This part closes the rear of a field robot's electronics box and holds its connectors. Datum: centre line and ground, in mm.

- Chassis end: M5 threads at ±70, 305 high; a camera's at 90 and 134, same height. A hitch bracket reaches 288 high.
- Chassis pan: 326 wide, top at 375.
- Cover: inside 326 wide, roof underside at 628, 58 chamfers outside. Its side screws, M5, enter 540 high and 16 ahead of the chassis end.
- A 6 square foam strip lines the cover and must be squeezed by a quarter to a third.
- Charging socket M32 at (0, 386); its cap's collar has three M4 on a 102 circle round (0, 376).
- Six M16 sockets with Ø23 flanges; an M22 start button; an isolator 66 × 70, neck 22, M4 screws 58 apart.
- Socket and button threads have a 1.5 flat.
- Rain, hosing; 60 a year.

The panel must seal to a lift-off cover and stop its fittings from twisting. It is 2 mm 5052 aluminium, laser cut, folded and powder coated: every opening comes from one cut, and the sheet folds without cracking.

The face runs from 292 to 623.7 high and follows the cover's chamfers. A 4.3 mm gap under the roof squeezes the foam by 28%. Two side lips, 30 mm deep, fold forward just above the pan. They lie against the cover's sides and hold clinch nuts for its screws.

Sockets stand in one column at x = 108, pitched 28, which leaves 5 mm between flanges. The isolator is on the other side at (−112, 448), and the start button above the charging socket at 522.

Socket, button and charging holes are D-shaped, so no fitting turns when its nut is tightened. The isolator has two screws and needs only a round hole. Two further clinch nuts sit at ±145, 540.

CAD program (CadQuery, mm):

```python
"""Rear panel."""

from math import cos, radians, sin, sqrt, tan
import cadquery as cq

SIDES = (-1, 1)
SKIN = 2
BEND_R = 2
CLEAR = {3: 3.4, 4: 4.5, 5: 5.5, 6: 6.6, 8: 9, 10: 11, 12: 13}
CLINCH = {5: (6.4, 8.7, 2), 6: (8.7, 11, 4)}  # shank, body, height
PANEL_PLAY = 0.3
FLAT = 1.5  # on the thread of each panel fitting and in its hole, so that it can't turn
PANEL_LIP = 28
TUB_X, TUB_Z, TUB_H = 163, 320, 55
END_SCREW_X = 70
END_SCREW_Z = 305
COVER_X = TUB_X + SKIN
COVER_LOW = 290
COVER_TOP = 630
COVER_CHAMFER = 58
PANEL_SCREW_Y, PANEL_SCREW_Z = 16, 540
SEAL_GAP = 4.3
SOCKETS = [(108, 428 + 28 * k) for k in range(6)]
START_BUTTON, ISOLATOR = (0, 522), (-112, 448)
FACE_SCREWS = [(s * 145, PANEL_SCREW_Z) for s in SIDES]  # they close two fixing points in the rear panel
ISOLATOR_SCREWS = 29
CAP_Z = 376
COLLAR_PCD = 102
COLLAR_SCREWS = [(COLLAR_PCD / 2 * cos(radians(a)), COLLAR_PCD / 2 * sin(radians(a))) for a in (-30, 90, 210)]
CHARGE_Z, HITCH_SENSOR, SENSOR_SCREWS = CAP_Z + 10, (112, END_SCREW_Z), 22  # the hitch sensor is the camera on the chassis end, with a screw 22 each side of its middle


def mirrored(points):
    """The whole outline from its right half."""
    return [*points, *[(-x, y) for x, y in points[::-1]]]


def flange(x, low, top):
    """The right edge flange, square to the panel, with its bend."""
    r, t = BEND_R, SKIN
    k = sqrt(0.5)
    return (
        cq.Workplane("XY", origin=(x, r, low))
        .moveTo(0, -r - t)
        .threePointArc(((r + t) * k, -(r + t) * k), (r + t, 0))
        .lineTo(r + t, PANEL_LIP - r)
        .lineTo(r, PANEL_LIP - r)
        .lineTo(r, 0)
        .threePointArc((r * k, -r * k), (0, -r))
        .close()
        .extrude(top - low)
    )


def holes(d, points):
    """Cutters for round holes through the panel's face."""
    return cq.Workplane("XZ").pushPoints(points).circle(d / 2).extrude(10, both=True)


def keyed_hole(d, x, z):
    """Cutter for the D-shaped hole of a panel fitting, its flat at the top."""
    r = (d + PANEL_PLAY) / 2
    h = r - FLAT
    c = sqrt(r**2 - h**2)
    return (
        cq.Workplane("XZ", origin=(x, 0, z))
        .moveTo(-c, h)
        .threePointArc((0, -r), (c, h))
        .close()
        .extrude(2 * SKIN, both=True)
    )


def gable(x, low, top, chamfer_size, inset=0):
    """The right half of a cover's section, from its lower edge up."""
    short = inset * tan(radians(22.5))
    return [(x - inset, low), (x - inset, top - chamfer_size - short), (x - chamfer_size - short, top - inset)]


SENSOR_HOLES = [(HITCH_SENSOR[0] + s * SENSOR_SCREWS, HITCH_SENSOR[1]) for s in SIDES]


def tractor_panel():
    """An end panel of the tractor, inner face in y = 0, its lips folded toward +y."""
    x, low = TUB_X - BEND_R - SKIN, TUB_Z + TUB_H + 0.5
    _, shoulder, roof = gable(COVER_X, 0, COVER_TOP, COVER_CHAMFER, SKIN + SEAL_GAP)
    outline = mirrored([(x - 12, COVER_LOW + 2), (x, COVER_LOW + 14), (x, shoulder[1] + shoulder[0] - x), roof])
    lip = flange(x, low, shoulder[1] - 6)
    lip_holes = (
        cq.Workplane("YZ")
        .pushPoints([(PANEL_SCREW_Y, PANEL_SCREW_Z)])
        .circle(CLINCH[5][0] / 2)
        .extrude(TUB_X + 10, both=True)
    )
    return (
        cq.Workplane("XZ")
        .polyline(outline)
        .close()
        .extrude(SKIN)
        .union(lip)
        .union(lip.mirror("YZ"))
        .cut(lip_holes)
        .cut(holes(CLEAR[5], [(s * END_SCREW_X, END_SCREW_Z) for s in SIDES]))
    )


panel = tractor_panel()
for socket in SOCKETS:
    panel = panel.cut(keyed_hole(16, *socket))
panel = (
    panel.cut(keyed_hole(22, *START_BUTTON))
    .cut(keyed_hole(32, 0, CHARGE_Z))
    .cut(holes(22 + PANEL_PLAY, [ISOLATOR]))
    .cut(holes(CLEAR[4], [(x, CAP_Z + z) for x, z in COLLAR_SCREWS] + [(ISOLATOR[0], ISOLATOR[1] + s * ISOLATOR_SCREWS) for s in SIDES]))
    .cut(holes(CLEAR[5], SENSOR_HOLES))
    .cut(holes(CLINCH[5][0], FACE_SCREWS))
)

result = panel
```
